This body is the hub of a feedthrough's floating core: four neighbours join it, and it is part of the vacuum wall. Its air-side face is the datum; distances run towards the vacuum.

- Connector shell, 9.65 mm outside, enters from the air side, where it stands out 11.2 mm.
- Kovar cup, with a collar 14.7 mm inside and a 0.5 mm wall, ends at 6.4 mm. Helium tight.
- Shield tube, 12.7 mm outside and 10.8 mm inside, butts at 9.0 mm.
- Kovar seal ring, 8.45 mm outside, lies inside the body. Its brim, 9.3 mm across and 0.4 mm thick, rests at 12.0 mm. Helium tight.

At the shell's mouth, 11.2 mm outside the datum, 100 N acts sideways and 50 N inward along the axis. Or 100 N acts sideways at the mouth of a like shell on the shield tube's far end, 95.2 mm from the datum. Only the cup holds the core. The unit is baked at 450 °C. We make 400 a year.

Two joints here are between steel and Kovar, which differ by 0.54% in the bake, so each gets a thin edge to weld. For the cup it is a disc 14.65 mm across, only 0.7 mm thick at its rim, so a laser melts right through. It thickens to 2 mm at the barrel, where the bending is. The side load at the air end gives 100 × 17.6 / (π × 7.3²) = 10.5 N/mm; if the 1 mm lever all bent the rim, that would be 129 MPa, or about 147 with the axial push and the air's, against a yield of 205 for 304.

The side load at the vacuum end is the hard one: 100 × 88.8 / (π × 7.3²) = 53 N/mm. If the 1 mm lever all bent the rim, that would be 650 MPa and it would yield. But the barrel holds the disc's root far more stiffly than the cup's 0.5 mm wall holds its rim, so the wall turns with the rim and the lever counts from the middle of that wall. That makes 53 × 0.25 × 6 / 0.7² = 162 MPa at the rim and 53 × 1.25 × 6 / 2² = 99 MPa at the barrel, both under 205.

For the ring it is a lip with a 0.4 mm wall, as thick as the brim that lies on it. The bore behind is 8.5 mm.

The shield tube is centred by a 10.75 mm spigot, 0.4 mm high, and welded at the butt. The shell has a seat 9.7 mm across and 2 mm deep. All of this is round, so the body is turned from 304 bar in two chuckings.

The model, in build123d:

```python
"""Jack body."""

from build123d import *

PLAY = 0.05  # on diameter, in turned seats
COLLAR_BORE = 14.7
SHELL_SEAT_D = 9.7
SHELL_SEAT = 2  # alike in body and shield tube
SHIELD_D = 12.7
BARREL_L, BARREL_R, DISC_R = 6.4, 1, 0.3
DISC_RIM, DISC_ROOT = 0.7, 2  # the disc that closes the cup is thin enough at its rim to weld right through
BODY_L, BODY_BORE, BODY_SPIGOT, LIP_END, LIP_EDGE = 9, 8.5, 0.4, 12, 0.05
SEAL_ROOM_D = 10.8
SEAL_WALL = 0.4
LIP_D = BODY_BORE + 2 * SEAL_WALL


def boss(d, start, end, mode=Mode.ADD):
    with Locations((0, 0, (start + end) / 2)):
        Cylinder(d / 2, end - start, mode=mode)


def bore(d, start, end):
    boss(d, start, end, Mode.SUBTRACT)


def rims(piece, *places):
    """The round edges at the given (diameter, z)."""
    return [edge for edge in piece.edges().filter_by(GeomType.CIRCLE) for d, z in places
            if abs(2 * edge.radius - d) + abs(edge.arc_center.Z - z) < 0.001]


def half_section(*corners):
    """A polygon from (diameter, z), to revolve."""
    Polygon(*[(d / 2, z) for d, z in corners], align=None)


with BuildPart() as body:
    boss(SHIELD_D, 0, BODY_L)
    fillet(rims(body, (SHIELD_D, 0)), BARREL_R)
    with BuildSketch(Plane.XZ):
        half_section((0, BARREL_L), (COLLAR_BORE - PLAY, BARREL_L), (COLLAR_BORE - PLAY, BARREL_L + DISC_RIM),
                     (SHIELD_D, BARREL_L + DISC_ROOT), (0, BARREL_L + DISC_ROOT))
    revolve(axis=Axis.Z)
    fillet(rims(body, (SHIELD_D, BARREL_L)), DISC_R)
    boss(SEAL_ROOM_D - PLAY, BODY_L, BODY_L + BODY_SPIGOT)
    boss(LIP_D, BODY_L, LIP_END)
    bore(BODY_BORE, 0, LIP_END)
    bore(SHELL_SEAT_D, 0, SHELL_SEAT)
    chamfer(rims(body, (BODY_BORE, LIP_END)), LIP_EDGE)

result = body.part
```
